- Purpose: one of two posts that hold a track roller's bracket away from a vehicle's hull.
- Hull wall: 4 mm steel with an 11 mm hole. Its outer face is the datum.
- Bracket: 20 mm plate with an 11 mm hole on the same axis. Its near face stands 95 mm from the datum.
- The bracket must come off from outside with the post left in place.
- Load: about 120 N downward at the roller, 105 mm out, with shocks.
- Wet soil, washing. 80 a year.

The distance between wall and plate fixes the length at 95 mm. The rest is free, and a plain turned bar does the job.

I use 28 mm S235 bar with an M10 thread in each end, 20 mm deep. One screw comes through the wall from inside and one through the bracket from outside, so the bracket can be removed alone. Screwing also avoids a weld on the wall here.

Strength does not set the diameter. Even if one post took all 120 N, the stress would be 120 × 105 / 2,155 = 6 MPa. The large end faces matter more: they spread each screw's clamping force over the 4 mm wall and keep the post square. Both rims have 0.5 mm chamfers.

Bare S235 would rust in wet soil and under washing, so the post is black zinc plated after turning and tapping.

The model, in CadQuery:

```python
"""Bracket stub."""

import cadquery as cq

PITCH = {3: 0.5, 4: 0.7, 5: 0.8, 6: 1.0, 8: 1.25, 10: 1.5}
CORE = {3: 2.5, 4: 3.3, 5: 4.2, 6: 5, 8: 6.8, 10: 8.5}
LEAD = 0.5  # lead-in chamfers
TRACK_X = 290
PLATE_T = 20
STUB_D = 28
HULL_W = 370


def tapped(body, face, m, depth):
    """A blind thread, with its core hole three pitches deeper."""
    return body.faces(face).workplane(origin=(0, 0, 0)).cboreHole(CORE[m], m, depth, depth + 3 * PITCH[m])


STUB_L = TRACK_X - PLATE_T / 2 - HULL_W / 2

stub = cq.Workplane("XY").circle(STUB_D / 2).extrude(STUB_L).faces("<Z or >Z").edges().chamfer(LEAD)
for end in (">Z", "<Z"):
    stub = tapped(stub, end, 10, 20)

result = stub
```
